The upper run of a rubber track needs rollers to keep it from sagging. Four a vehicle, 160 a year.

The axle is fixed, 17 mm in diameter, and spans 84 mm between two plates; the track runs midway between them. A 22 mm collar on the axle and a spacer of the same diameter stand against the bearings' inner rings and keep the roller midway too, with 0.2 mm of end float. The track's inner running face passes 31.5 mm above the axle's centre, in a straight line, so its tension adds no load. The two rollers under a run share about 0.7 kg of rubber; allow ten times that for shocks. Guide lugs 14 mm wide and 8 mm high stand along the middle of the running face, which is 40 mm wide there. The lugs must keep the track from walking off sideways.

Use sealed 17 x 35 x 10 mm bearings. The rollers run in mud and water, and close to a fire they may reach 70 °C.

With under 70 N even in shocks, the load decides little; guiding the track and holding the bearings do. The roller is turned from 6061-T6 bar and anodised against wear and wet.

The outside is 63 mm, twice the height of the running face above the axle. At 54 mm wide it covers the 40 mm face and leaves 15 mm to each plate. A groove 18 mm wide and 10 mm deep takes the guide lugs with 2 mm to spare on every side, and its walls stop the track from wandering.

A bearing sits flush in each end, as far apart as the width allows. The seats are 34.98 mm, a press fit of 0.02 mm. At 70 °C the aluminium outgrows the bearing by about as much, so the press fit alone no longer grips there and the outer rings could creep in their seats. So they are also bonded in with a retaining compound rated well above 70 °C, with its activator on the anodised seats; the grip at that heat is still to be tested. Between the seats the bore narrows to 29 mm, which gives each bearing a 3 mm shoulder and leaves 7 mm of wall under the groove. The rims have 1.5 mm bevels.

CAD program (CadQuery, mm):

```python
"""Top roller."""

import cadquery as cq

ROLLER_D = 63
WHEEL_W, GROOVE_W, GROOVE_D = 54, 18, 43
WHEEL_BEARING = (17, 35, 10)


def wheel_outline(d):
    """Outside, inside and guide groove of a track wheel."""
    seat, width = WHEEL_BEARING[1] - 0.02, WHEEL_BEARING[2]  # pressed and bonded in: at 70 °C the press fit alone no longer grips
    inside = [(seat + 1, 0), (seat, 0.5), (seat, width), (29, width), (29, WHEEL_W - width), (seat, WHEEL_W - width), (seat, WHEEL_W - 0.5), (seat + 1, WHEEL_W)]
    low, high = (WHEEL_W - GROOVE_W) / 2, (WHEEL_W + GROOVE_W) / 2
    groove = [(d, low), (GROOVE_D, low), (GROOVE_D, high), (d, high)]
    outside = [(d - 3, 0), (d, 1.5), *groove, (d, WHEEL_W - 1.5), (d - 3, WHEEL_W)]
    return outside, inside


def round_piece(outside, inside):
    section = [(d / 2, z) for d, z in [*outside, *inside[::-1]]]
    return cq.Workplane("XZ").polyline(section).close().revolve(360, (0, 0), (0, 1))


result = round_piece(*wheel_outline(ROLLER_D))
```
